A tubular solenoid shoots a 4 mm pin between the teeth of a brake ring. Design the piece that holds the solenoid on an aluminium carrier plate, 7.5 mm thick, whose face is the datum for heights.

The pin's line lies 8 mm above the plate and points at the shaft's axis. The solenoid has an M8 x 1 threaded nose, 6 mm long, with the pin coming out of its tip. Its body is 15 mm across, starts at the nose's shoulder, 30.8 mm from the axis, and must not touch the plate. The ring's teeth sweep a circle of 24 mm radius. A circuit board lies 20 mm above the plate.

A catch pushes the pin sideways with about 75 N, suddenly. The plate may be tapped, and recessed by up to 2 mm. 1,500 a year are needed.

The nose is the solenoid's only hold, so the guide is an upright, 6 mm thick like the nose is long, with an M8 x 1 thread right through it 8 mm above the plate. Its inner face stands 24.8 mm from the axis, 0.8 mm from the teeth, so little of the pin is unsupported. The solenoid's body hangs 0.5 mm clear of the plate.

The upright is 12 mm wide and 14 mm high, which leaves 2 mm of steel beside and above the thread. Below, it widens into a foot 26 mm long with two 3.4 mm screw holes, 20 mm apart. The foot is sunk 1 mm into the plate like a key, so a sideways blow of 75 N goes into the recess and not only into the screws.

It is milled from C45, tapped in a jig and blackened.

The part in CadQuery (millimetres):

```python
"""Large pin guide."""

import cadquery as cq

CLEARANCE = {2: 2.4, 2.5: 2.9, 3: 3.4, 4: 4.5, 5: 5.5, 6: 6.6, 8: 9}  # ISO 273, medium
EDGE = 0.3  # broken edges
SLIP = 0.04  # play of a pilot, taken off the shaft
GUIDE_SUNK = 1

# carrier
carrier_back = 38

# brake
brake_z = carrier_back + 0.5
lining_z = brake_z + 5.5
lining_t = 1
star_z = lining_z + lining_t
star_t, star_d = 2, 48
pin_h = star_z + star_t / 2 - carrier_back
pin_r = star_d / 2 + 0.5
guide_w, guide_l, guide_foot = 6, 26, 3
nose_thread, guide_eye = 8, 12  # the solenoid's nose, and the upright that takes it
guide_r, guide_h = pin_r + EDGE + guide_w / 2, pin_h + guide_eye / 2
guide_screw = (3, 10)
coil_r = guide_r + guide_w / 2

# foot and upright
guide = (
    cq.Workplane("XY", origin=(guide_r, 0, -GUIDE_SUNK))
    .slot2D(guide_l - SLIP, guide_w - SLIP, 90)
    .extrude(GUIDE_SUNK + guide_foot)
    .copyWorkplane(cq.Workplane("XY", origin=(guide_r, 0, guide_foot)))
    .rect(guide_w - SLIP, guide_eye)
    .extrude(guide_h - guide_foot)
)

# screw holes
ends = [(0, way * (guide_l - guide_w) / 2) for way in (-1, 1)]
guide = guide.pushPoints(ends).hole(CLEARANCE[guide_screw[0]])

# solenoid thread
guide = guide.copyWorkplane(cq.Workplane("YZ", origin=(coil_r, 0, pin_h))).hole(nose_thread)

result = guide
```
